Background: a rubber track is driven by a toothed wheel at the hull's rear, in grit and water. Fitters replace it when it is worn.
- Track: pitch 72 mm, measured at cords 7.5 mm below its inner face. The band is 14 mm thick, with one window per pitch, 47 mm long and 24 wide.
- The track needs twelve pitches to one turn.
- Hub: a locating shoulder 59.95 mm across and a flange 108 across on the outer side, with six M8 threads on an 86 mm circle. The screws enter from the inner side and must drive by friction alone.
- Torque: 250 N·m continuous, 500 peak.
- Two per robot, 400 a year.

Wear decides the material. At 500 N·m a tooth carries 500 / 0.1375 = 3.6 kN, which stresses its root by only about 10 MPa, but grit grinds it all day. I use 450 HB wear plate, laser-cut, since a flat profile needs no gear cutting.

Twelve pitches put the cords at a radius of 137.5 mm, so the root is at 130 and carries the band's inner face. The tips at 143 stop 1 mm short of its outer face. Teeth 20 mm thick have 2 mm a side in the windows. They taper from about 39 mm at the root so that they enter freely.

The 60 mm bore for the hub is milled. Six M8 screws of class 10.9 hold about 6 × 25 kN × 0.1 × 0.043 m = 645 N·m. Six windows save weight, and a shallow recess surrounds the hub's flange.

The model, in CadQuery:

```python
"""Sprocket."""

import math
import cadquery as cq

CLEAR = {3: 3.4, 4: 4.5, 5: 5.5, 6: 6.6, 8: 9, 10: 11, 12: 13.5, 16: 17.5}
TEETH = 12
SPROCKET_ROOT = 130
SPROCKET_TIP = 143
SPROCKET_T = 20
SPROCKET_PCD = 86
SPROCKET_RECESS = (112, 208)


def polar(r, angle):
    return r * math.cos(math.radians(angle)), r * math.sin(math.radians(angle))


def corners_at(r):
    """A filter for the upright edges at radius r."""
    return lambda e: abs(math.hypot(e.Center().x, e.Center().y) - r) < 0.1


step, t = 360 / TEETH, SPROCKET_T / 2
tooth = [(SPROCKET_ROOT, -8.6), (SPROCKET_TIP, -3.8), (SPROCKET_TIP, 3.8), (SPROCKET_ROOT, 8.6)]
window = (
    cq.Workplane("XY")
    .polyline([polar(r, a) for r, a in ((66, -11), (98, -15), (98, 15), (66, 11))])
    .close()
    .extrude(t, both=True)
    .edges("|Z")
    .fillet(7)
)

sprocket = (
    cq.Workplane("XY")
    .polyline([polar(r, a + step * k) for k in range(TEETH) for r, a in tooth])
    .close()
    .extrude(t, both=True)
    .edges("|Z")
    .filter(corners_at(SPROCKET_ROOT))
    .fillet(12)
    .edges("|Z")
    .filter(corners_at(SPROCKET_TIP))
    .fillet(8)
)
sprocket = (
    sprocket.copyWorkplane(cq.Workplane("XY", origin=(0, 0, t)))
    .circle(SPROCKET_RECESS[1] / 2)
    .circle(SPROCKET_RECESS[0] / 2)
    .cutBlind(-4)
)
for k in range(6):
    sprocket = sprocket.cut(window.rotate((0, 0, 0), (0, 0, 1), 60 * k + 5))

result = (
    sprocket.copyWorkplane(cq.Workplane("XY", origin=(0, 0, t)))
    .pushPoints([(0, 0)])
    .hole(60)
    .polarArray(SPROCKET_PCD / 2, 35, 360, 6)
    .hole(CLEAR[8])
)
```
